- Inner side of the last length of a 62 mm wide chain beam. y runs from the beam joint, z from the floor; the length ends at y 2760.
- Rail seats: tabs 20 x 9.5 at y 553, 1153, 1753, 2353, z 703.5.
- Return hangers, 9.5 thick, enter 8 mm from below z 615 at y 53, 1053, 2053.
- Shoe bearers: tabs 20 x 12.7 at y 2150, 2235, z 555.7.
- Threaded blocks: tabs 16 x 25.4 at y 860, z 672 and y 2640, z 470, each with M12 bolts 25 either side.
- Splice: M10 at y 25, 75, 125, z 672.
- A shaft with 60 mm spacers enters from the tail at z 635.3 and may move forward to y 2509. Chain dogs swing 141 around it.
- The shaft's take-up is welded to the face away from the chain: a lug at y 2213 to 2232, z 552 to 719, and from there two guides to the tail, at z 562 and 709. Its springs push the lug forward with 3.6 kN on a cold chain.
- Carries 0.35 N/mm over a 1,780 span.
- Chain top is at z 750.
- 20 a year, painted foundry duty.

The plate has to locate many cross pieces and still let a shaft slide in from the end. I laser-cut it from 6.35 mm S235, so every tab slot comes from one cut and sets the welding. Bending is 0.35 x 1780² / 8 = 139 N m. On the 119 mm left above a hanger notch that is about 9 MPa. The take-up's 3.6 kN acts 94 mm from the beam's other side, which lies 56 mm from this one, so this plate takes 3.6 x 94 / 56 = 6.0 kN. On the same section that is 8 MPa, and 19 MPa more because it acts 47 mm below the section's middle. Together that is about 36 MPa, against a yield of 235.

The shaft slot is 64 wide, 2 mm clear of the spacers all round, and open at the tail. Its round end is centred at y 2509, so the shaft reaches its forward limit without touching.

The top edge is at z 742, below the chain's top. The bottom runs at 615, then steps down to 532 and 445 toward the tail. The dogs swing down to about 494, so the plate covers them there, and it leaves metal under the low block at 470. Tab slots have 0.2 mm play; bolt holes are 13.5 and 11.

CAD program (FreeCAD, mm):

```python
"""Right tail inner, drawn flat: x is the brief's y, and y is the brief's z."""

import math
import FreeCAD as App
import Part
from FreeCAD import Vector

T6 = 6.35
T10 = 9.53
T13 = 12.7
T25 = 25.4
TAB_PLAY = 0.2
CLEAR = {10: 11, 12: 13.5}
CHAIN_TOP = 750
PITCH = 31.75
ROLLER_D = 19.05
LINK_H = 26.4
RUN_Z = CHAIN_TOP - LINK_H / 2
SPROCKET_N = 20  # teeth of the chain wheel on this shaft
SPROCKET_R = PITCH / 2 / math.sin(math.pi / SPROCKET_N)
TAIL_Y, TAIL_Z = 8213, RUN_Z - SPROCKET_R
SHOE_Y = 7800
SHOE_BOTTOM = 562
SHOE_SCREWS = (-10, 75)
JOINTS, JOINT_GAP = (0, 2660, 5640, 8400), 1  # three lengths that fit the laser and the brake
RIGHT_TOP = 742
RIGHT_BOTTOM = 615
RIGHT_BELLY = ((7710, RIGHT_BOTTOM), (7760, 532), (7960, 532), (8220, 445))  # houses the tail sprocket and the rear leg's block
BAR_Z = 672
BAR_GRID = (50, 0, 6, 1)
RAIL_H = 19.05
RAIL_GAP = 4
RAIL_DROP = ROLLER_D / 2 + RAIL_H  # pitch line to a rail's underside
RAIL_L, RAIL_HOLES, RAIL_START = 2550, (75, 675, 1275, 1875, 2475), 410
RETURN_L, RETURN_HOLES, RETURN_START = 2130, (65, 1065, 2065), 1360
CHAIR_TAB = 20
HANGER_TAB = 8
BLOCK_TAB = 16
BLOCK_BOLTS = 50
TAIL_BLOCK_Z = 470
TAKE_UP = (-50, 100)
FOLLOW_UP = (-14, 20)  # how far the springs let the shaft move forward and back from where the take-up sets it
TAIL_SLOT = 64
TRESTLES = (2200, 5380, 6500)
LEG_Y = (465, 8280)


def grid(dx, dy, nx, ny, at=(0, 0)):
    return [(at[0] + dx * (i - (nx - 1) / 2), at[1] + dy * (j - (ny - 1) / 2)) for i in range(nx) for j in range(ny)]


def pair(span, u, v):
    return grid(span, 0, 2, 1, (u, v))


def holes(d, places):
    return [Part.makeCylinder(d / 2, T6 + 2, Vector(x, y, -1)) for x, y in places]


def slots(w, h, places):
    """Slots for tabs of w x h."""
    w, h = w + TAB_PLAY, h + TAB_PLAY
    return [Part.makeBox(w, h, T6 + 2, Vector(x - w / 2, y - h / 2, -1)) for x, y in places]


RAILS = [RAIL_START + k * (RAIL_L + RAIL_GAP) for k in range(3)]
CHAIRS = [y + at for y in RAILS for at in RAIL_HOLES]
CHAIR_Z = RUN_Z - RAIL_DROP - T10 / 2
RETURNS = [RETURN_START + k * (RETURN_L + RAIL_GAP) for k in range(3)]
HANGERS = [y + at for y in RETURNS for at in RETURN_HOLES]
LEG_BLOCKS, POST_BLOCKS = list(zip(LEG_Y, (BAR_Z, TAIL_BLOCK_Z))), [(y, BAR_Z) for y in TRESTLES]
BLOCKS = sorted(LEG_BLOCKS + POST_BLOCKS)
TAIL_PAD_BOLTS = pair(BLOCK_BOLTS, *LEG_BLOCKS[1])
BAR_HOLES = [p for y in JOINTS[1:3] for p in grid(*BAR_GRID, (y, BAR_Z))]
POST_HOLES = [p for at in POST_BLOCKS for p in pair(BLOCK_BOLTS, *at)]


def within(k, places):
    """Those places in side view that lie on beam section k, measured from its joint."""
    return [(y - JOINTS[k], z) for y, z in places if JOINTS[k] < y < JOINTS[k + 1]]


def shaft_slot(k):
    """Open to the tail, so that the tail shaft slides in, and as deep as take-up and springs together let it go."""
    start = TAIL_Y + TAKE_UP[0] + FOLLOW_UP[0] - JOINTS[k]
    r = TAIL_SLOT / 2
    top, low = Vector(start, TAIL_Z + r, -1), Vector(start, TAIL_Z - r, -1)
    arc = Part.Arc(top, Vector(start - r, TAIL_Z, -1), low).toShape()
    sides = Part.makePolygon([low, Vector(JOINTS[3], TAIL_Z - r, -1), Vector(JOINTS[3], TAIL_Z + r, -1), top])
    return Part.Face(Part.Wire([arc] + sides.Edges)).extrude(Vector(0, 0, T6 + 2))


k = 2

start, end = JOINT_GAP, JOINTS[k + 1] - JOINTS[k]
bottom = [(start, RIGHT_BOTTOM), *within(k, RIGHT_BELLY)]
outline = [*bottom, (end, bottom[-1][1]), (end, RIGHT_TOP), (start, RIGHT_TOP), bottom[0]]
side = Part.Face(Part.makePolygon([Vector(x, y, 0) for x, y in outline])).extrude(Vector(0, 0, T6))

cuts = slots(CHAIR_TAB, T10, within(k, [(y, CHAIR_Z) for y in CHAIRS]))
cuts += slots(CHAIR_TAB, T13, within(k, [(SHOE_Y + y, SHOE_BOTTOM - T13 / 2) for y in SHOE_SCREWS]))
cuts += slots(T10, 2 * HANGER_TAB - TAB_PLAY, within(k, [(y, RIGHT_BOTTOM) for y in HANGERS]))
cuts += slots(BLOCK_TAB, T25, within(k, BLOCKS))
cuts += holes(CLEAR[12], within(k, POST_HOLES + TAIL_PAD_BOLTS))
cuts += holes(CLEAR[10], within(k, BAR_HOLES))
cuts.append(shaft_slot(k))

result = side.cut(cuts)
Part.show(result)
```
